- Holds the fixed end of a tension spring in a switch drive, and is one of three supports of the sheet guard over that drive.
- Datum: outer face of a 6 mm steel side sheet, from which the part stands out square. The sheet has a 16.2 mm hole for it.
- Spring: its hook, of wire up to 5.5 mm, pulls at 84 mm from the sheet, parallel to it, with up to 1020 N. It must not wander along the part.
- Guard: 2 mm sheet, inner face at 108 mm, held by an M8 x 12 bolt.
- The spring jerks at each operation; the part must never work loose.
- 360 a year.

The spring bends the part with 1020 x 84 = 86 N m at the sheet. A bare 16 mm pin would see 213 MPa there, too near the yield of S235.

So a collar, 30 mm in diameter and 60 mm long, sits on the sheet. It brings the bending stress at its root down to 32 MPa, and props the pin against the sheet. Beyond the collar the 16 mm pin has only 24 mm of lever left, or 61 MPa.

A spigot as long as the sheet is thick is plug-welded into it, which cannot shake loose. S235 welds well.

The hook lies in a groove 6.5 mm wide with a 10 mm floor, centred at 84 mm. The end face is at 108 mm and has an M8 hole 15 mm deep for the guard's bolt. All of it is round, so it is turned from bar.

The part in OpenSCAD (millimetres):

```openscad
// Spring anchor. Its end carries the guard.

$fn = 96;

CUBICLE_W = 1000;
CUBICLE_T = 2;
DRIVE_T = 6;
SIDE_X = CUBICLE_W / 2 - CUBICLE_T;
STOP_D = 16;
SPRING_X = SIDE_X + 84;
DRIVE_GUARD_D = 108;
HOOK_SEAT = [10, 6.5];  // diameter, width
GUARD_THREAD = 15;
eps = 0.01;

// Its spigot is plug-welded in the sheet; z is 0 under the collar, and a spring's hook lies in the groove.
module toggle_pin(spigot, collar_d, collar_l, length, groove, chamfer = 1) {
    difference() {
        union() {
            rotate_extrude()
                polygon([
                    [0, -spigot],
                    [STOP_D / 2, -spigot],
                    [STOP_D / 2, length - chamfer],
                    [STOP_D / 2 - chamfer, length],
                    [0, length]
                ]);
            cylinder(d = collar_d, h = collar_l);
        }
        translate([0, 0, groove])
            difference() {
                cylinder(d = 2 * STOP_D, h = HOOK_SEAT[1], center = true);
                cylinder(d = HOOK_SEAT[0], h = HOOK_SEAT[1] + 2 * eps, center = true);
            }
    }
}

difference() {
    toggle_pin(spigot = DRIVE_T, collar_d = 30, collar_l = 60,
               length = DRIVE_GUARD_D, groove = SPRING_X - SIDE_X);
    translate([0, 0, DRIVE_GUARD_D - GUARD_THREAD])
        cylinder(d = 8, h = GUARD_THREAD + eps);
}
```
